Each leg of a walking toy hangs on a link that swivels about a vertical hip axis, up to 11.5 degrees each way at 0.8 Hz. Measured from the floor on that axis, the link turns in a 4.6 mm bore from 46.6 to 50 mm and in another from 17.8 to 22.4 mm, whose top millimetre is a funnel; between them a second link, 37.7 to 46.3 mm high, slides on the upright with a slot 6.0 mm wide at its narrowest. The leg hinges 23.5 mm out from the axis at 29.7 mm height, in two ribs with 3.2 mm seats that lie 5.7 to 6.9 mm to each side, and when a child leans on the toy it pushes there with 44 N up and 23 N outward; 600,000 are needed a year.

The link rubs in two bores, in a slot and in the leg's seats, all without bearings, so I mould it in acetal.

Post, arm and pegs are one piece. The mould parts in the plane of the pegs, and the post draws from both halves with a slight taper. The post is 6 mm thick at the arm and steps down to 4.4 mm pivots, which leaves 0.2 mm of play. Its lower tip has a longer bevel, to find the funnel.

The leaning load puts 51 N on the lower pivot, 9.8 mm below the hinge: 500 N mm, or about 24 MPa in the post. The arm is 11 mm wide and 5.2 mm high. It has two rails with a 1.6 mm web between them, and stays near 25 MPa. The gap between the rails begins 4.4 mm from the hip axis, and the web at 4 mm, so that it runs into the solid arm. A web from 4.5 mm would leave a slit under 0.1 mm wide through the arm, which no mould can form.

The 3 mm pegs reach 6.9 mm to each side and so cross the ribs. Cores from both ends bring the post's wall to about 2 mm, and to 1.2 to 1.4 mm in the pivots; the middle 3 mm stays solid.

The model, in CadQuery:

```python
"""Lower link. It swivels on its upright post, between the upper and the lower bore, and carries the leg.

The origin lies on the hip axis at the height of the leg's hinge, 29.7 mm above the floor; x points out to the hinge, z up.
"""

import math
import cadquery as cq

WALL = 1.6
DRAFT = 1.0
FINE_DRAFT = 0.6
LEAD_IN = 0.3
DECK_TOP = 50
PLATE_LUG_TOP = 22.4
HIP_R = 29
LEG_R = 52.5
ANKLE_Z = 29.7
POST_D = 6
PIVOT_D = 4.4
PEG_D = 3
ANKLE_PEG_REACH = 6.9
HIP_BOSS_Z = 46.6
PIVOT_FLOOR = 17.8
LINK_W, LINK_H = 11, 5.2


def tan(degrees):
    return math.tan(math.radians(degrees))


def bearing(a, b):
    """The direction from a to b, in degrees."""
    return math.degrees(math.atan2(b[1] - a[1], b[0] - a[0]))


def pin(at, way, d, length, draft=FINE_DRAFT):
    """A round post or core pin: d across at its root, thinner toward its tip (thicker if draft is negative)."""
    return cq.Workplane(obj=cq.Solid.makeCone(d / 2, d / 2 - length * tan(draft), length, cq.Vector(*at), cq.Vector(*way)))


def hull(plane, *circles):
    """The outline of a band round these circles (x, y, r) on a workplane; they are given anticlockwise."""
    after = circles[1:] + circles[:1]
    normals = [bearing(a, b) - math.degrees(math.acos((a[2] - b[2]) / math.dist(a[:2], b[:2]))) for a, b in zip(circles, after)]

    def on(c, angle):
        return c[0] + c[2] * math.cos(math.radians(angle)), c[1] + c[2] * math.sin(math.radians(angle))

    outline = plane.moveTo(*on(circles[0], normals[-1]))
    for k, (a, b) in enumerate(zip(circles, after)):
        turn = (normals[k] - normals[k - 1]) % 360
        outline = outline.threePointArc(on(a, normals[k - 1] + turn / 2), on(a, normals[k])).lineTo(*on(b, normals[k]))
    return outline.close()


def turned(*points):
    """The solid that an outline of (radius, z) sweeps about z."""
    return cq.Workplane("XZ").polyline(points).close().revolve(360, (0, 0, 0), (0, 1, 0))


reach, edge, tip = LEG_R - HIP_R, LINK_W / 2 - 2, PIVOT_D / 2

# the drafted body with its slot, rounded about its pegs
body = (
    hull(cq.Workplane("XY"), (0.3, 0, 2.5), (7, -edge, 2), (reach + 3, -edge, 2), (reach + 3, edge, 2), (7, edge, 2))
    .extrude(LINK_H / 2, taper=DRAFT)
    .mirror("XY", union=True)
)
slot = (
    hull(cq.Workplane("XY", origin=(0, 0, -LINK_H / 2)),
         (5.4, 0, 1), (10, -1.7, 1.2), (reach + 8, -2, 1.2), (reach + 8, 2, 1.2), (10, 1.7, 1.2))
    .extrude(LINK_H / 2, taper=DRAFT)
    .mirror("XY", union=True)
)
rounding = (
    cq.Workplane("XY", origin=(reach, 0, 0))
    .box(10, 2 * LINK_W, 3 * LINK_H, centered=(False, True, True))
    .cut(cq.Workplane("XZ", origin=(reach, 0, 0)).cylinder(3 * LINK_W, LINK_H / 2))
)
pegs = (
    cq.Workplane("XZ", origin=(reach, 0, 0))
    .cylinder(2 * ANKLE_PEG_REACH, PEG_D / 2)
    .edges("%CIRCLE")
    .chamfer(LEAD_IN)
)
link = body.cut(slot).cut(rounding).union(pegs)

# a web between the rails; it begins in the solid arm, so that no slit is left
link = link.union(cq.Workplane("XY", origin=(reach / 2 - 0.75, 0, 0)).box(reach - 9.5, LINK_W - 3, WALL))

for side, shoulder, end, point in (
    (1, HIP_BOSS_Z - 0.05 - ANKLE_Z, DECK_TOP - 0.1 - ANKLE_Z, LEAD_IN),
    (-1, ANKLE_Z - PLATE_LUG_TOP - 0.2, ANKLE_Z - PIVOT_FLOOR - 0.2, 0.8),
):
    neck = POST_D / 2 - shoulder * tan(0.55)
    link = link.union(turned(*[(r, side * z) for r, z in (
        (0, 0), (POST_D / 2, 0), (neck, shoulder), (tip, shoulder),
        (tip - 0.04, end - point), (tip - 0.04 - point, end), (0, end),
    )]))
    link = link.cut(pin((0, 0, side * end), (0, 0, -side), 2 - (side < 0) * 0.3, end - 1.5))  # the post is cored from both ends

result = link
```
